Two ball bearings on the roll shaft of an underwater manipulator's wrist must be kept apart.

The shaft is 20 mm. The facing inner rings stand 8 mm apart and measure 27 mm and 23.8 mm outside. When the claw opens, up to 700 N passes from one inner ring to the other.

Midway between the bearings, a magnet sunk in the shaft ends 9.4 mm from the axis. A fixed Hall sensor, 12.4 mm from the axis, must read it once a turn. Whatever lies between turns with the shaft and must neither touch the sensor nor hide the magnet.

The space is full of oil. Five a year.

The sensor decides the material. The spacer runs between magnet and sensor, and ordinary steel would draw the field aside. Stainless steel 316 is practically non-magnetic, so a plain closed ring works and needs no window lined up with the magnet.

The ring is 23.6 mm outside. That leaves 0.6 mm to the sensor and stays just inside the smaller inner ring's 23.8 mm, so it can't rub on the bearing's outer parts. The 20.1 mm bore slides over the shaft.

Its section is π/4 × (23.6² − 20.1²) = 120 mm², so 700 N gives about 6 MPa. It is turned, parted off and faced to 8 mm. Square, parallel faces matter most, because a wedge would tilt the inner rings.

The model, in build123d:

```python
"""Bearing spacer."""

from math import hypot
from build123d import *

CASE_Z1 = 25
CHAMBER_Z = 9
SHAFT_D = 20
WRIST_BEARING_Z = -31


def chamfered(points):
    """The corners of an outline; a third number chamfers that corner."""
    out = []
    for before, p, after in zip(points[-1:] + points[:-1], points, points[1:] + points[:1]):
        if len(p) == 2:
            out.append(p)
            continue
        for q in (before, after):
            share = p[2] / hypot(q[0] - p[0], q[1] - p[1])
            out.append((p[0] + (q[0] - p[0]) * share, p[1] + (q[1] - p[1]) * share))
    return out


def outline(points, plane=Plane.XY, radius=0):
    """A closed sketch through the points, with rounded corners if a radius is given."""
    points = chamfered(list(points))
    if sum(a[0] * b[1] - a[1] * b[0] for a, b in zip(points, points[1:] + points[:1])) < 0:
        points.reverse()
    with BuildSketch(plane) as sketch:
        Polygon(*points, align=None)
        if radius:
            fillet(sketch.vertices(), radius)
    return sketch.sketch


def turn(*points, mode=Mode.ADD):
    """Revolves a half section of (radius, z) about z."""
    revolve(outline(points, Plane.XZ), Axis.Z, mode=mode)


COVER_BOSS_Z = CHAMBER_Z - CASE_Z1
bore = SHAFT_D + 0.1
outside = 23.6
width = COVER_BOSS_Z - WRIST_BEARING_Z - 7

with BuildPart() as part:
    turn((bore / 2, 0), (outside / 2, 0), (outside / 2, width), (bore / 2, width))

result = part.part
```
